In a 100x microscope objective, the lens groups sit in cells stacked in one barrel. This cell holds a cemented triplet. Positions are measured rearward from its front bearing face.

- Barrel: honed 11 mm bore, loaded from the rear. Play may put the lens at most 0.01 mm off axis.
- Triplet: 8.5 mm diameter. Convex front, radius 5.68 mm, vertex at 0.94 mm, open to 7.9 mm diameter. Flat rear land at 8.91 mm with a 0.3 mm, 45° bevel. It stays in for life.
- Cell ahead: flat end face out to 10.4 mm diameter. A 9.21 mm rim projects 0.98 mm from it, with a 0.2 mm root radius. In setting, that cell slides up to 0.15 mm sideways and must stay flat.
- Cell behind: bears at 8.2 mm; its recess is 9.6 mm wide, 1.3 mm deep.
- Axial load: 140 N, none through glass.
- No stray reflections.
- 20,000 a year, from a lathe shop.

The 140 N has to pass round the triplet while the lens stays on axis. I turn the cell from C260 brass and blacken it against stray light. This brass is ductile enough to burnish a 0.35 mm rear rim over the lens's bevel, which saves a retaining ring and its thread.

The outside is 10.99 mm and the lens seat 8.51 mm. Each has 0.01 mm of play, so the lens can sit 0.005 + 0.005 = 0.01 mm off axis. Both are cut in one chucking.

The convex face rests on the inner edge of a 7.9 mm ledge. The curve has fallen back 1.60 mm there, which puts the ledge at 0.94 + 1.60 = 2.54 mm.

A front recess, 9.6 mm wide and 1.7 mm deep, leaves 0.195 mm round the neighbour's rim for its 0.15 mm shift. The 0.15 mm chamfer at its mouth keeps the corner from riding up the root radius.

The front contact ring, 9.9 to 10.4 mm across, sees 140 / 8.0 mm² = 18 MPa, low for brass.

CAD program (CadQuery, mm):

```python
"""Triplet cell."""

import math
from itertools import accumulate
import cadquery as cq

CLOSE = 0.01  # play of a burnished lens in its cell, and of the cell in the honed bore
EDGE = 0.15
BARREL_AT = 4.5
CELL_BORE = 11
FACES = [(None, 0.3), (-1.62, 2.29), (-2, 0.1),  # 0-2 front lens, glass 517642 set in 883408
         (-11, 1.4), (-5.44, 0.8),  # 3-4 meniscus, 497816
         (29.3, 0.8), (6.82, 3.7), (-8.66, 0.2),  # 5-7 front doublet, 847238 and 593673
         (30.2, 0.8), (7.21, 2.5), (None, 0.2),  # 8-10 middle doublet, 847238 and 755523
         (5.68, 2), (11.6, 1.1), (17.8, 4), (1.91, 3.25),  # 11-14 triplet, 883408, 805254 and 847238
         (-2.35, 1), (-7.8, 2.2), (-4.27, 0)]  # 15-17 rear doublet, 603654 and 883408
GLASS_AT = 0.05  # the metal tip meets the slide before the glass does
RADIUS = [radius for radius, _ in FACES]
VERTEX_AT = list(accumulate((gap for _, gap in FACES), initial=GLASS_AT))
LENS_BEVEL = 0.3
POLISHED_D = {3: 5.4, 14: 3.2, 15: 3.9}  # hollow faces have a flat land outside this diameter
RIM_WALL, RIM_FREE, RECESS_D, LEDGE = 0.35, 0.4, 9.6, 0.8  # burnished rims and the room for them
PUPIL_D = 6.45  # the front doublet's black ledge is the aperture stop for NA 1.25
GROUPS = {"front doublet": (5, 7, 8.5, PUPIL_D), "middle doublet": (8, 10, 8.5, 7.9),  # first and last face, diameter, clear bore
          "triplet": (11, 14, 8.5, 7.9), "rear doublet": (15, 17, 7, 5)}


def face_at(n, d):
    """How far lens face n lies behind the tip at diameter d."""
    r, height = RADIUS[n], min(d, POLISHED_D.get(n, d)) / 2
    return VERTEX_AT[n] + (r * (1 - math.sqrt(1 - (height / r) ** 2)) if r else 0)


def cell_end(group):
    _, last, d, _ = GROUPS[group]
    return round(face_at(last, d - 2 * LENS_BEVEL) - LENS_BEVEL - RIM_FREE, 1)


CELL_AT = dict(zip(GROUPS, [BARREL_AT, *map(cell_end, GROUPS)]))


def ledge_depth(group):
    first, _, _, clear = GROUPS[group]
    return face_at(first, clear) - CELL_AT[group]


def recess_depth(group):
    return round(ledge_depth(group) - LEDGE, 1)


def rod(d, z0, z1):
    return cq.Workplane("XY", origin=(0, 0, z0)).circle(d / 2).extrude(z1 - z0)


def section(*corners):
    """A half section to revolve, from (diameter, z) corners."""
    return cq.Workplane("XZ").polyline([(d / 2, z) for d, z in corners]).close()


group = "triplet"
outside = CELL_BORE - CLOSE

_, last, d, clear = GROUPS[group]
front, seat = CELL_AT[group], d + CLOSE
length, ledge = cell_end(group) - front, ledge_depth(group)
knee, rim = face_at(last, d - 2 * LENS_BEVEL) - front - LENS_BEVEL - CLOSE / 2, seat + 2 * RIM_WALL
lip, lean = seat - 2 * LENS_BEVEL, RIM_WALL * math.sqrt(0.5)

burnished_lip = section(
    (seat, knee),
    (rim, knee),
    (rim, knee + 2 * lean - RIM_WALL),
    (lip + 2 * lean, knee + LENS_BEVEL + lean),
    (lip, knee + LENS_BEVEL),
).revolve(360, (0, 0, 0), (0, 1, 0))

result = (
    rod(outside, 0, length)
    .cut(rod(RECESS_D, 0, recess_depth(group)))
    .faces("<Z or >Z").edges().chamfer(EDGE)  # the recess's mouth clears the root of the next rim
    .union(rod(rim, length, knee))
    .cut(rod(clear, 0, ledge))
    .cut(rod(seat, ledge, knee + 1))
    .union(burnished_lip)
)
```
